- One of two stub shafts on which a welding table's cradle tilts slowly. 300 a year; one design must serve both sides.
- Datum: the outer face of the cradle's side plate, 20 mm thick with a 90 mm hole.
- Next to the plate: a gear sector 30 mm thick on one side, two switch cams reaching 34.5 mm on the other. All have 100 mm bores.
- Then a UCP216 pillow block: 80 mm bore, inner ring 100 mm outside, from 46.7 to 129.3 mm, balls at 80 mm.
- Outer end: a dial at 150 mm, held by one central M6 screw.
- The bearings, 1,010 mm apart, need a common axis.
- Load at the sector's bearing: 15 kN from 1,500 kg of work, 305 mm off centre, and about 670 kg of machine; 31 kN from the teeth in a jam.
- The sector's torque goes straight into the side plate.

A round stub with three diameters does all the jobs, so it is turned from S355 bar. Journal and seat keep some stock. Once the cradle is welded and stress-relieved, both trunnions are finished in line, as welding leaves them askew.

- Spigot, 89.6 mm: it passes through the side plate and 15 mm beyond, and is welded there, on the inside only, with a 10 mm fillet all round. In a jam this weld takes at most 46 kN x 100 mm = 4.6 kN m, or about 105 MPa in its 7 mm throat. A shoulder about 5 mm high rests on the plate's outer face. No bead may go round it, as that would keep the sector off the plate.
- Seat, 99.9 mm, 46.7 mm long: it centres the sector or carries the cams. Its end is the stop for the bearing's inner ring.
- Journal, 80 mm: it slides into the pillow block with 0.02 mm of play and runs on to the dial at 150 mm.

Bending is greatest in the spigot at its weld: at most 46 kN x 100 mm = 4.6 kN m, or 65 MPa.

Both have the M6 thread, which keeps them identical. Oil protects the fits, which paint would spoil.

The model, in CadQuery:

```python
"""Trunnion. Its shoulder on z = 0 bears on the cheek; seats for the sector or the cams, then for the UCP216."""

import cadquery as cq

PLAY = 0.02  # off the diameter of a shaft that slides into its seat
SPIGOT_PLAY = 0.1  # off the diameter of a large spigot that centres a bolted piece
WELD_PLAY = 0.4  # on the diameter, between a cut hole and what is welded into it
SIDE_Y = 505
UCP216_BORE, UCP216_SHORT = 80, 33.3
CRADLE_Y = 425
CHEEK_T = 20
TRUNNION_SPIGOT, TRUNNION_SEAT, TRUNNION_END = 90, 100, 575
DIAL_THREAD = 6
DIAL_THREAD_L = 14
PITCH = {3: 0.5, 4: 0.7, 5: 0.8, 6: 1, 8: 1.25, 10: 1.5, 12: 1.75, 14: 2, 16: 2, 20: 2.5}


def tap(body, d, depth):
    """Blind threads, drilled three pitches deeper."""
    return (
        body.faces(">Z").workplane(origin=(0, 0, 0)).hole(d, depth)
        .faces(">Z").workplane(origin=(0, 0, 0)).hole(round(d - PITCH[d], 1), depth + 3 * PITCH[d])
    )


spigot, seat, journal = (TRUNNION_SPIGOT - WELD_PLAY) / 2, (TRUNNION_SEAT - SPIGOT_PLAY) / 2, (UCP216_BORE - PLAY) / 2
step, end = SIDE_Y - UCP216_SHORT - CRADLE_Y, TRUNNION_END - CRADLE_Y
trunnion = (
    cq.Workplane("XZ")
    .polyline([(0, -CHEEK_T - 15), (spigot, -CHEEK_T - 15), (spigot, 0), (seat, 0), (seat, step - 1), (seat - 1, step),
               (journal, step), (journal, end - 2), (journal - 2, end), (0, end)])
    .close()
    .revolve(360, (0, 0, 0), (0, 1, 0))
)
trunnion = tap(trunnion, DIAL_THREAD, DIAL_THREAD_L)

result = trunnion
```
